Design the top connection of an outdoor 24 kV termination, where an overhead dropper's lug is bolted on. Heights are from the part's underside.

Interfaces:
- Below: a copper rod Ø14 whose shoulder meets the underside at 0, with an M10 × 1 spigot 14 long going up into the part. The joint is soldered, and air and flux must escape.
- Around: epoxy, cast on afterwards, with its top face at 19 and its outside at Ø45. Keep at least 12 mm of resin round the metal.
- Above: lugs 4 to 6 thick with a Ø13 hole, held by an M12 nut and a lock nut, each up to 10.8 high. The clamping force must not pass through the resin.

Loads: 250 A; 15 Nm from the spanner; 500 N from the dropper, sideways at 36. Outdoors, -40 to 90 °C. Quantity: 4,000 a year.

Half-hard brass turns cleanly, solders well and gives a stronger thread than copper. The part is turned from bar in two chuckings; stud and seat are tinned against weather.

The Ø20 collar leaves 12.5 mm of resin. It is 21 mm long, so its seat stands 2 mm above the resin and the lug clamps on metal. The M12 stud is 30 mm long, and the thickest lug with both nuts takes 27.6 mm. Its thread stops 3 mm above the seat, inside the thinnest lug. There the side pull gives 6 Nm, about 64 MPa on the thread's core.

The M10 × 1 hole is tapped 15.5 mm deep and drilled to 17 mm, which leaves 4 mm of solid metal under the seat. A Ø1.5 vent at 16 mm opens just above the spigot's end.

A groove 1 mm deep keys the collar in the resin along its axis. A knurl, drawn plain, takes the spanner's torque. The buried edge is R1.5.

The part in OpenSCAD (millimetres):

```openscad
// Terminal. Origin: the middle of the collar's underside.

$fn = 96;

STUD_D = 12;
STUD_L = 30;
STUD_CHAMFER = 1.2;
STUD_ROOT_R = 0.5;
COLLAR_D = 20;
COLLAR_L = 21;
SEAT_EDGE_R = 0.5;  // live edges are round
BURIED_EDGE_R = 1.5;
// the resin fills this groove and holds against a pull
KEY_Z = 13;
KEY_R = 2;
KEY_DEPTH = 1;
// air and flux leave here, until the solder fills it
VENT_D = 1.5;
VENT_Z = 16;
SPIGOT_D = 10;
SPIGOT_PITCH = 1;
SPIGOT_L = 14;
TAP_DRILL_D = SPIGOT_D - SPIGOT_PITCH;
TAP_SINK_D = 10.6;
TAP_L = SPIGOT_L + 1.5 * SPIGOT_PITCH;
TAP_DRILL_L = TAP_L + 1.5 * SPIGOT_PITCH;

eps = 0.01;

// Points of a quarter arc that starts at angle a and turns by +90 or -90.
function quarter(centre, r, a, turn = 90, steps = $fn / 4) =
    [for (i = [0 : steps]) centre + r * [cos(a + turn * i / steps), sin(a + turn * i / steps)]];

// The outside of the terminal.
module collar_and_stud() {
    top = COLLAR_L + STUD_L;
    rotate_extrude()
        difference() {
            polygon(concat(
                [[0, 0]],
                quarter([COLLAR_D / 2 - BURIED_EDGE_R, BURIED_EDGE_R], BURIED_EDGE_R, -90),
                quarter([COLLAR_D / 2 - SEAT_EDGE_R, COLLAR_L - SEAT_EDGE_R], SEAT_EDGE_R, 0),
                quarter([STUD_D / 2 + STUD_ROOT_R, COLLAR_L + STUD_ROOT_R], STUD_ROOT_R, 270, -90),
                [
                    [STUD_D / 2, top - STUD_CHAMFER],
                    [STUD_D / 2 - STUD_CHAMFER, top],
                    [0, top]
                ]
            ));
            translate([COLLAR_D / 2 - KEY_DEPTH + KEY_R, KEY_Z])
                circle(KEY_R);
        }
}

module tapped_hole() {
    translate([0, 0, -eps]) {
        cylinder(d = TAP_DRILL_D, h = TAP_DRILL_L + eps);
        cylinder(d = SPIGOT_D, h = TAP_L + eps);
        // 90 degree countersink
        cylinder(r1 = TAP_SINK_D / 2 + eps, r2 = 0, h = TAP_SINK_D / 2 + eps);
    }
}

module vent() {
    translate([0, 0, VENT_Z])
        rotate([0, -90, 0])
            cylinder(d = VENT_D, h = COLLAR_D);
}

difference() {
    collar_and_stud();
    tapped_hole();
    vent();
}
```
